Belts, motors and a moving slide in a robot's head need a cover against fingers and solder spatter, and this piece forms its left side and front; 300 a year. Measure from the head's vertical axis at the underside of its floor, y running back and z up. The floor and a back plate are both 80 mm wide; the floor's front is at y −63.2 with 6.5 mm corners, and the back plate ends at y 87. M3 threads in their left sides stand at y 82, z 25 and 110, and at y 0, z 8. A flat top sheet, 80 mm wide with its front at y −63.5, closes the cover at z 243, and a flat right-hand sheet, its outer face at x 41.5, joins from y −45.5 backward. The cover comes off forward for service.

One sheet for both sides and the front would be a U only 80.6 mm wide inside and 152 mm deep. On an ordinary press brake the first leg would strike the punch at the second bend. So this piece is a J: the full left side, the front, and a short return on the right.

The return ends 19.5 mm behind the front face. That takes it past the rounded corner, so the right-hand sheet meets it on a flat and can be butt-welded.

I use 1.5 mm DC01, laser-cut and bent twice, then powder-coated after welding. It welds easily and keeps its shape when lifted off by hand.

The inside radius of 6.5 mm follows the floor's corners, so the gap there is about 0.4 mm at most. The inside width is 80.6 mm, which gives floor and back plate 0.3 mm of room on each side. At their own 80 mm, about 0.08 mm of powder on each inner face would make the cover some 0.16 mm too narrow to slide on; with the room, about 0.22 mm stays free on each side after painting. Both welded sheets must follow: I ask the top sheet's designer to widen it from 80 to 80.6 mm, and the right-hand sheet's designer to set it 0.3 mm further out, with its outer face at x 41.8. Three 3.4 mm holes on the left take the screws, and the rear stays open, so with that room the cover slides off forward.

CAD program (CadQuery, mm):

```python
"""Head cover. The left side and the front. A U so deep would strike the punch, so the right side is welded on."""

import cadquery as cq

CLEARANCE = {2: 2.4, 3: 3.4, 4: 4.5, 5: 5.5, 6: 6.6, 8: 9}
SHEET = 1.5
TOOL_Y = 265
SEAT_Y = 406
WING_YS = (-54, -44)
HEAD_X = 40
HEAD_H = 241
HEAD_R = 6.5
HEAD_CAP_T = 2
HEAD_FRONT = -63.5
BACK_YS = (SEAT_Y + WING_YS[0] - TOOL_Y - 10, SEAT_Y + WING_YS[0] - TOOL_Y)  # the back plate's front and rear faces, from the head's axis
BACK_Y = BACK_YS[0]
COVER_SCREWS = [(BACK_Y + 5, 25), (BACK_Y + 5, 110), (0, 8)]
COVER_SEAM = HEAD_FRONT + 18
COVER_ROOM = 0.3  # on each side of the floor and back plate, for the paint and to slide


x, nose = HEAD_X + COVER_ROOM + SHEET, HEAD_FRONT - SHEET
cover = (
    cq.Workplane("XY")
    .polyline(
        [
            (-x, BACK_YS[1]),
            (-x, nose),
            (x, nose),
            (x, COVER_SEAM),
            (x - SHEET, COVER_SEAM),
            (x - SHEET, HEAD_FRONT),
            (-x + SHEET, HEAD_FRONT),
            (-x + SHEET, BACK_YS[1]),
        ]
    )
    .close()
    .extrude(HEAD_H + HEAD_CAP_T)
)

# the bends, inside and outside
cover = cover.edges("|Z").filter(lambda e: abs(e.Center().y - HEAD_FRONT) < 0.01).fillet(HEAD_R)
cover = cover.edges("|Z").filter(lambda e: abs(e.Center().y - nose) < 0.01).fillet(HEAD_R + SHEET)

# the screw holes in the left side
screws = (
    cq.Workplane("YZ", origin=(-x, 0, 0))
    .pushPoints(COVER_SCREWS)
    .circle(CLEARANCE[3] / 2)
    .extrude(SHEET)
)
cover = cover.cut(screws)

result = cover
```
